This is the body of a load release under an aircraft, 300 a year. Datum: the servo's output axis at its ears' seating plane, X toward the load, Y out along the output, Z toward the belly (Z 8.9). The servo, up to 22.8 x 12.2 mm, is centred on X 5.1 and reaches Y -17.1. Two 2 x 8 self-tapping screws, 27.8 apart, take its ears; its flat 3.6 mm lead leaves at X -6.1, Y -12.4. The horn sweeps an 18 mm radius at Y 13 to 15. Closed, a 2 mm steel pin runs at Y 17.5 from X 3.8, Z -6.1 to X 37.1, Z -9.0. It draws back 10 mm, rocks 5°, and must swing 16° sideways in fitting. A loop up to 4 mm thick pulls it with 49 N along -Z. No holes in the belly. Under 30 g; stored at 60 °C.

The 49 N should go straight from the pin into the body, so a post stands on each side of a 5.6 mm slot. A plain 2.4 mm bore through the 6.5 mm inner post would allow only 3.5° of tilt, and fitting needs 16°. The throat is therefore 0.8 mm long and flares to 5 x 3.6 mm. The outer post's eye has its roof in line with the throat's, so both carry.

I print it in ABS, which stays stiff at 60 °C, with the flat belly face down and the pocket, bay and slot open upward. Throat and pilots are drilled to size. At 30% infill it weighs about 25 g. Straps over the end flanges hold it.

Pads beside the ear screws raise the wall at the pilots from 0.9 to 1.5 mm and leave 23.2 mm for the servo. A 3 mm channel lets the lead pass the ear screw's pilot as the servo slides in.

The part in build123d (millimetres):

```python
"""Base: x from the post end, y from the edge at the servo's bottom, z from the belly face.

The brief's datum lies at x 51.1, y 17.3, z 8.9: its X is 51.1 - x, its Y is y - 17.3 and its Z is 8.9 - z.
"""

from math import atan2, cos, degrees, radians, sin, tan
from build123d import *

PLATE_L, PLATE_W, PLATE_T, PLATE_CORNER = 100, 40, 2.8, 3
BED_CHAMFER = 0.3
BLOCK_H, BLOCK_BEVEL = 23, 5
OUTER_POST_X, OUTER_POST_BEVEL, OUTER_POST_ROOT = 10.8, 2, 2
SLOT_X, SLOT_W, SLOT_FLOOR = 20, 5.6, 11
BAY_X0, BAY_X1 = 29.3, 64
INNER_BEVEL, ROOT_CHAMFER = 2.4, 1.6
SHOULDER_Y = 17.3  # the face that the servo's ears bear on
POCKET_X, POCKET_W, POCKET_BEVEL = 46, 24.4, 1
RAMP_TOP_X, RAMP_FOOT_X = 66.2, 86.8
EAR_RELIEF = 3  # the inner post's root chamfer stops short of the ear
RECESS_Y0, RECESS_Y1, RECESS_FLOOR = 26.5, 35, 6.5  # room for the horn's tip in the ramp block
RECESS_GAP = 0.5
NICHE_X1, NICHE_Z0, NICHE_Z1, NICHE_R = 69.5, 4.5, 16.5, 3  # the lead's opening in the near face
NICHE_DEPTH, NICHE_BACK_H, NICHE_BACK_R = 6, 5, 1
CHANNEL_DEPTH, CHANNEL_H, CHANNEL_Y0 = 3, 3.8, 1.5  # the lead's way in, behind the servo's ear
PILOT_D, PILOT_DEPTH, PILOT_LEAD_IN, DRILL_POINT = 1.6, 7, 0.3, 118
PILOT_BOSS_R, PILOT_BOSS_L = 2.5, 9  # the boss above each pilot, and the length of the pad that gives it its wall at the pocket
PAD_SPAN = 23.2  # clear between the pads, for MG90S cases up to the catalogue's 22.8
THROAT_D, THROAT_L, THROAT_Z = 2.4, 0.8, 17.1  # strips a ring, or a cord of 0.8 and more, off the pin
FLARE_W, FLARE_H, FLARE_OFFSET = 5, 3.6, 0.7  # the throat opens toward the horn, so that the pin rocks and swings aside
EYE_W, EYE_OFFSET = 6, -1.1
EYE_H, EYE_LEAD_IN, EYE_LAND, EYE_DEPTH, EYE_RELIEF = 3.6, 0.4, 1.8, 5, 6  # behind its land the eye widens by 6 degrees
WIRE_D = 2
PIN_Y = 34.8
CASE_W = 12.2
OUTPUT_OFFSET = 5.1  # from the middle of the case
EAR_PITCH = 27.8
ARM_REACH = 18
CRANK_R = 7.2
CLOSED_ANGLE = 32
AXIS_X, AXIS_Z = POCKET_X + OUTPUT_OFFSET, PLATE_T + CASE_W / 2
SLOT_X0, SLOT_X1 = SLOT_X - SLOT_W / 2, SLOT_X + SLOT_W / 2
POCKET_X0, POCKET_X1 = POCKET_X - POCKET_W / 2, POCKET_X + POCKET_W / 2
CHANNEL_FLOOR = AXIS_Z + PILOT_BOSS_R
THROAT_X = SLOT_X1 + THROAT_L / 2
CRANK_X, CRANK_Z = AXIS_X - CRANK_R * sin(radians(CLOSED_ANGLE)), AXIS_Z + CRANK_R * cos(radians(CLOSED_ANGLE))
BORE_SLOPE = degrees(atan2(THROAT_Z + (THROAT_D - WIRE_D) / 2 - CRANK_Z, CRANK_X - THROAT_X))
HANGING = (Align.CENTER, Align.CENTER, Align.MAX)


def bore_plane(x):
    """Square to the pin's bore where this passes x; its normal points toward the horn."""
    slope = radians(BORE_SLOPE)
    return Plane((x, PIN_Y, THROAT_Z + (THROAT_X - x) * tan(slope)), x_dir=(0, 1, 0), z_dir=(cos(slope), 0, -sin(slope)))


def across(y):
    """A section of the base at y: sketch x and y are the base's x and z, and it extrudes toward -y."""
    return Plane.XZ.offset(-y)


post_side = [(OUTER_POST_X - OUTER_POST_ROOT, PLATE_T), (OUTER_POST_X, PLATE_T + OUTER_POST_ROOT),
             (OUTER_POST_X, BLOCK_H - OUTER_POST_BEVEL), (OUTER_POST_X + OUTER_POST_BEVEL, BLOCK_H)]
ramp_side = [(RAMP_TOP_X, BLOCK_H), (RAMP_FOOT_X, PLATE_T)]
with BuildPart() as base:
    with BuildSketch() as plate:
        Rectangle(PLATE_L, PLATE_W, align=Align.MIN)
        chamfer(plate.vertices(), PLATE_CORNER)
    extrude(amount=PLATE_T)
    chamfer(base.edges().group_by(Axis.Z)[0], BED_CHAMFER)

    # Shoulders on both sides of the servo pocket
    with BuildSketch(across(SHOULDER_Y)):
        Polygon(*reversed([*post_side, (POCKET_X0 - INNER_BEVEL, BLOCK_H), (POCKET_X0, BLOCK_H - INNER_BEVEL), (POCKET_X0, PLATE_T)]), align=None)
        Polygon(*reversed([(POCKET_X1, PLATE_T), (POCKET_X1, BLOCK_H - POCKET_BEVEL), (POCKET_X1 + POCKET_BEVEL, BLOCK_H), *ramp_side]), align=None)
    extrude(amount=SHOULDER_Y)

    # Posts and ramp block on both sides of the horn bay
    with BuildSketch(across(PLATE_W)):
        Polygon(*reversed([*post_side, (BAY_X0 - INNER_BEVEL, BLOCK_H), (BAY_X0, BLOCK_H - INNER_BEVEL), (BAY_X0, PLATE_T)]), align=None)
        Polygon(*reversed([(BAY_X1 - ROOT_CHAMFER, PLATE_T), (BAY_X1, PLATE_T + ROOT_CHAMFER), (BAY_X1, BLOCK_H), *ramp_side]), align=None)
    extrude(amount=PLATE_W - SHOULDER_Y)
    with BuildSketch(across(PLATE_W)):
        Polygon((BAY_X0, PLATE_T), (BAY_X0 + ROOT_CHAMFER, PLATE_T), (BAY_X0, PLATE_T + ROOT_CHAMFER), align=None)
    extrude(amount=PLATE_W - SHOULDER_Y - EAR_RELIEF)

    # Bevels along both long edges
    with BuildSketch(Plane.YZ):
        Polygon((0, BLOCK_H - BLOCK_BEVEL), (BLOCK_BEVEL, BLOCK_H), (0, BLOCK_H), align=None)
        Polygon((PLATE_W, BLOCK_H - BLOCK_BEVEL), (PLATE_W, BLOCK_H), (PLATE_W - BLOCK_BEVEL, BLOCK_H), align=None)
    extrude(amount=PLATE_L, mode=Mode.SUBTRACT)

    # Load slot
    with BuildSketch(across(PLATE_W)) as slot:
        with Locations((SLOT_X, SLOT_FLOOR)):
            Rectangle(SLOT_W, BLOCK_H, align=(Align.CENTER, Align.MIN))
        chamfer(slot.vertices().group_by(Axis.Y)[0], ROOT_CHAMFER)
    extrude(amount=PLATE_W - SHOULDER_Y, mode=Mode.SUBTRACT)

    # Throat and flare in the inner post; the drill reaches the throat through the back of the outer post
    with BuildSketch(bore_plane(SLOT_X1 - 1), bore_plane(OUTER_POST_X - 1)):
        Circle(THROAT_D / 2)
    extrude(amount=THROAT_L + 2, mode=Mode.SUBTRACT)
    with BuildSketch(bore_plane(SLOT_X1 + THROAT_L)):
        Circle(THROAT_D / 2)
    with BuildSketch(bore_plane(BAY_X0 + FLARE_H / 2 * sin(radians(BORE_SLOPE)))):
        with Locations((FLARE_OFFSET, 0)):
            Ellipse(FLARE_W / 2, FLARE_H / 2)
    loft(mode=Mode.SUBTRACT)

    # Eye in the outer post: lead-in, land and relief
    for depth, wider in ((-EYE_LEAD_IN, 2 * EYE_LEAD_IN), (EYE_LEAD_IN, 0), (EYE_LAND, 0), (EYE_DEPTH, (EYE_DEPTH - EYE_LAND) * tan(radians(EYE_RELIEF)))):
        with BuildSketch(bore_plane(SLOT_X0 - depth)):
            with Locations((EYE_OFFSET, (THROAT_D - EYE_H) / 2)):
                SlotOverall(EYE_W + 2 * wider, EYE_H + 2 * wider)
    loft(ruled=True, mode=Mode.SUBTRACT)

    # Recess that follows the sweep of the horn's tip
    with BuildSketch(across(RECESS_Y1)):
        with Locations((AXIS_X, AXIS_Z)):
            Circle(ARM_REACH + RECESS_GAP)
        with Locations((AXIS_X, RECESS_FLOOR)):
            Rectangle(BLOCK_H, BLOCK_H, align=Align.MIN, mode=Mode.INTERSECT)
    extrude(amount=RECESS_Y1 - RECESS_Y0, mode=Mode.SUBTRACT)

    # Niche for the lead, open to the pocket and the near face
    for y, x1, z0, z1, radius in ((0, NICHE_X1, NICHE_Z0, NICHE_Z1, NICHE_R),
                                  (NICHE_DEPTH, POCKET_X1 + CHANNEL_DEPTH, AXIS_Z - NICHE_BACK_H / 2, AXIS_Z + NICHE_BACK_H / 2, NICHE_BACK_R)):
        with BuildSketch(across(y)):
            with Locations((POCKET_X, z0)):
                RectangleRounded(x1 - POCKET_X, z1 - z0, radius, align=Align.MIN)
    loft(mode=Mode.SUBTRACT)

    # Channel that takes the lead over the ear screw as the servo slides in; its sloping roof shows above the ear
    eaves = CHANNEL_FLOOR + CHANNEL_H
    with BuildSketch(across(SHOULDER_Y)):
        Polygon((POCKET_X1, CHANNEL_FLOOR), (POCKET_X1 + CHANNEL_DEPTH, CHANNEL_FLOOR), (POCKET_X1 + CHANNEL_DEPTH, eaves), (POCKET_X1, eaves + CHANNEL_DEPTH), align=None)
    extrude(amount=SHOULDER_Y - CHANNEL_Y0, mode=Mode.SUBTRACT)

    # Pads beside the ear screws; their sloping tops lead the servo in
    pad_x = POCKET_X + PAD_SPAN / 2
    with BuildSketch(across(SHOULDER_Y)):
        Polygon((pad_x, PLATE_T), (POCKET_X1, PLATE_T), (POCKET_X1, CHANNEL_FLOOR), (pad_x, CHANNEL_FLOOR - (POCKET_X1 - pad_x)), align=None)
    pad = extrude(amount=PILOT_BOSS_L)
    mirror(pad, about=Plane.YZ.offset(POCKET_X))

    # Pilots for the ear screws of a micro servo
    with Locations(Plane((POCKET_X, SHOULDER_Y, AXIS_Z), x_dir=(1, 0, 0), z_dir=(0, 1, 0))):
        with GridLocations(EAR_PITCH, 0, 2, 1):
            Cylinder(PILOT_D / 2, PILOT_DEPTH, align=HANGING, mode=Mode.SUBTRACT)
            Cone(PILOT_D / 2, PILOT_D / 2 + PILOT_LEAD_IN, PILOT_LEAD_IN, align=HANGING, mode=Mode.SUBTRACT)
            with Locations((0, 0, -PILOT_DEPTH)):
                Cone(0, PILOT_D / 2, PILOT_D / 2 / tan(radians(DRILL_POINT / 2)), align=HANGING, mode=Mode.SUBTRACT)

result = base.part
```
